The front wheel of a rubber track runs in a fork. This is one of the fork's two side plates. Datum: the wheel's axle.

- Axle 16 mm, fixed, clamped by M12 nuts on 35 mm washers; it is made for side plates 6 mm thick, 50 mm apart.
- The fork's bridge is an upright plate 80 mm behind the axle, 58 high, its middle 10 mm below the axle. The cheek joins it there.
- The track's guide horns sweep round the front at a radius of 55 mm; stay well inside.
- Driving into a kerb puts 6 kN on the wheel in any direction across the axle, shared by both cheeks.
- Mud, water, grit.
- 1,200 a year.

The kerb load sizes this part. Each cheek takes 3 kN at 80 mm from the bridge, or 240 N m. A foot 46 mm high and 6 mm thick has a section modulus of 6 x 46² / 6 = 2,116 mm³, which gives 113 MPa. In S355 that leaves a factor of three for harder blows and for the weld.

The foot could be as high as the bridge, 58 mm. At 46 it leaves 6 mm of land above and below, so the cheek can be welded all round.

From the foot the plate runs in straight lines to a round eye of 22 mm radius, tangent to it. The eye backs the whole 35 mm washer and stays 33 mm inside the horns' path. The foot sits 10 mm lower than the eye, to meet the bridge's middle.

It is laser-cut, with a 16.3 mm hole for the axle.

The model, in OpenSCAD:

```openscad
// Fork cheek.

$fn = 96;
eps = 0.01;

PLATE = 6;
THICK_PLATE = 8;
FLOOR_Z = 160;
TRACK_PITCH = 66;
TRACK_LINKS = 38;
TRACK_IN = 10;
TRACK_LUG = 19;
ROLLER_D = 110;
ROLLER_FIRST = -254;
ROLLER_PITCH = 208;
ROLLER_COUNT = 4;
ROLLER_LAST = ROLLER_FIRST + (ROLLER_COUNT - 1) * ROLLER_PITCH;
ROLLER_Z = TRACK_LUG + TRACK_IN + ROLLER_D / 2;
IDLER_D = 150;
IDLER_Z = 191;
AXLE_HOLE = 16.3;
TUBE = [60, 40, 4, 8];
TUBE_REAR = -125;
WEAR_STRIP = [16, 150, 1.5];
TUBE_Z = FLOOR_Z + TUBE[1] / 2;
SLIDER_Z = TUBE_Z + WEAR_STRIP[2] / 2;
FORK_REACH = 80;
FORK_R = 22;
CHEEK_FOOT = 46;
SLACKEN = 45;  // the fork's travel back from its working place, to fit a track
SPROCKET_Y = 467;
SPROCKET_Z = 184;
TEETH = 9;
SPROCKET_R = TEETH * TRACK_PITCH / (2 * PI);

// Centre and cord radius of each wheel that turns the track, in the order it runs.
function track_wheels(idler_y) =
    let (roller_r = ROLLER_D / 2 + TRACK_IN)
    [
        [[SPROCKET_Y, SPROCKET_Z], SPROCKET_R],
        [[idler_y, IDLER_Z], IDLER_D / 2 + TRACK_IN],
        [[ROLLER_FIRST, ROLLER_Z], roller_r],
        [[ROLLER_LAST, ROLLER_Z], roller_r]
    ];

// The outward angle of the straight that runs from wheel a to wheel b.
function run_angle(a, b) =
    let (d = b[0] - a[0])
    atan2(d[1], d[0]) - acos((a[1] - b[1]) / norm(d));

// The length of the straight that runs from wheel a to wheel b.
function run_length(a, b) =
    sqrt(pow(norm(b[0] - a[0]), 2) - pow(a[1] - b[1], 2));

// Length of the track round its wheels: each straight and the wrap on the next wheel.
function track_length(idler_y) =
    let (
        wheels = track_wheels(idler_y),
        angles = [for (k = [0:3]) run_angle(wheels[k], wheels[(k + 1) % 4])],
        parts = [
            for (k = [0:3])
                let (
                    a = wheels[k],
                    b = wheels[(k + 1) % 4],
                    wrap = ((angles[(k + 1) % 4] - angles[k]) % 360 + 360) % 360
                )
                run_length(a, b) + wrap * PI / 180 * b[1]
        ]
    )
    parts * [1, 1, 1, 1];

// Where the idler stands when the track is taut.
function taut_idler(y = -SPROCKET_Y, steps = 12) =
    steps == 0
        ? y
        : taut_idler(y + (track_length(y) - TRACK_LINKS * TRACK_PITCH) / 2, steps - 1);

IDLER_Y = taut_idler();
CAP_Y = TUBE_REAR - SLACKEN;
SLIDER_L = round(CAP_Y - PLATE - IDLER_Y - FORK_REACH - THICK_PLATE);
BRIDGE_Y = CAP_Y - PLATE - SLIDER_L;
foot = [
    for (s = [-1, 1])
        [BRIDGE_Y - THICK_PLATE - IDLER_Y, SLIDER_Z - IDLER_Z + s * CHEEK_FOOT / 2]
];

module plate() {
    difference() {
        linear_extrude(height = PLATE)
            hull() {
                circle(r = FORK_R);
                polygon([[0, 0], foot[0], foot[1]]);
            }
        translate([0, 0, -eps])
            cylinder(d = AXLE_HOLE, h = PLATE + 2 * eps);
    }
}

plate();
```
